A robot's front panel floats on two sliding pins and trips a switch at each when touched. This part guides one pin. Datum: the chassis plate's top (z = 0) and the guide's front plane (x = 0, x backward).

- Pin: 8 mm shoulder screw, level, at z = 74. Its seat in the panel is 20 mm ahead of x = 0; shoulders come in 10 mm steps. Its head, 13 mm across and 5.5 mm high, stops the panel on its way out.
- The panel moves in by 6 mm, then meets the front plane. A return spring, 12 mm outside, presses there too.
- Pushes land up to 29 mm above or below the pin; the panel must also tilt by 2 degrees in plan.
- The battery guard begins at x = 72.
- Plate screws: M5 × 16, countersunk, from below through the 6 mm plate, at x = 6 and 54. They reach 10 mm into the guide.
- Switch: two M4 screws at x = 29, z = 40.3 and 65.7, on the side facing the robot's middle.
- End-stop force 240 N. 400 a year, left and right.

Length keeps the pin from cocking. The head takes 5.5 mm and the travel 6 mm of the 72 mm available, so 60 mm is the longest guide that suits an 80 mm shoulder. A push 29 mm off the pin then causes, at a friction of 0.2, a drag of 2 × 0.2 × 29/60 = 19 % of the push, and the panel still slides.

Acetal slides on steel without grease and is milled from sawn bar. The block is 60 × 32 × 82 mm.

The pin runs in a slot 10.2 mm wide and 8.2 mm high. Sideways play of 2.2 mm over 60 mm allows the 2 degrees of tilt, while the height stays close.

The M5 threads are 14 mm deep, and the screws fill 10 mm of them. The end stop pulls the front one with 240 × 74/54 = 329 N, or 2.1 MPa over π × 5 × 10 mm². Both sides carry the switch's M4 threads, so one part serves left and right.

The part in OpenSCAD (millimetres):

```openscad
// Bumper guide.

$fn = 96;

PITCH = [[3, 0.5], [4, 0.7], [5, 0.8], [6, 1], [8, 1.25], [16, 1.5], [20, 1.5]];
TAP_DRILL = [[3, 2.5], [4, 3.3], [5, 4.2], [6, 5], [8, 6.8], [16, 14.5], [20, 18.5]];
RIB_Z = [121, 179];
PLATE_Z = 70;
PLATE_T = 6;
PLATE_TOP = PLATE_Z + PLATE_T;
GUIDE = [60, 32, 82];
GUIDE_X = -186;
GUIDE_HOLES = 48;
PIN_SLOT = [10.2, 8.2];  // wide enough for the panel to tilt when it is hit on one side
PIN_Z = (RIB_Z[0] + RIB_Z[1]) / 2;
BUMPER_TRAVEL = 6;
SWITCH_HOLES = 25.4;
SWITCH_PLUNGER = [10.6, 34];
// it stands on the guide's inner side
SWITCH_Z = 129;
SWITCH_GAP = 1;
SWITCH_THREAD = 10;
SWITCH_X = GUIDE_X - BUMPER_TRAVEL + SWITCH_GAP + SWITCH_PLUNGER[1];
eps = 0.01;

// The core hole under a blind thread.
function drill_depth(d, depth) = depth + 3 * lookup(d, PITCH);

// A blind thread, down from the origin.
module tapped(d, depth) {
    translate([0, 0, -depth])
        cylinder(d = d, h = depth + eps);
    translate([0, 0, -drill_depth(d, depth)])
        cylinder(d = lookup(d, TAP_DRILL), h = drill_depth(d, depth) + eps);
}

// In a side of the guide, which is tapped on both and so serves left and right.
module switch_screws(side) {
    for (k = [-1, 1])
        translate([SWITCH_X - GUIDE_X, side * GUIDE[1] / 2, SWITCH_Z - PLATE_TOP + k * SWITCH_HOLES / 2])
            rotate([-side * 90, 0, 0])
                tapped(4, SWITCH_THREAD);
}

module pin_slot() {
    translate([0, PIN_Z - PLATE_TOP])
        hull()
            for (k = [-1, 1])
                translate([k * (PIN_SLOT[0] - PIN_SLOT[1]) / 2, 0])
                    circle(d = PIN_SLOT[1]);
}

module guide() {
    difference() {
        translate([0, -GUIDE[1] / 2, 0])
            cube(GUIDE);
        translate([-eps, 0, 0])
            rotate([90, 0, 90])
                linear_extrude(height = GUIDE[0] + 2 * eps)
                    pin_slot();
        for (k = [-1, 1])
            translate([(GUIDE[0] + k * GUIDE_HOLES) / 2, 0, 0])
                rotate([180, 0, 0])
                    tapped(5, 14);
        for (side = [-1, 1])
            switch_screws(side);
    }
}

guide();
```
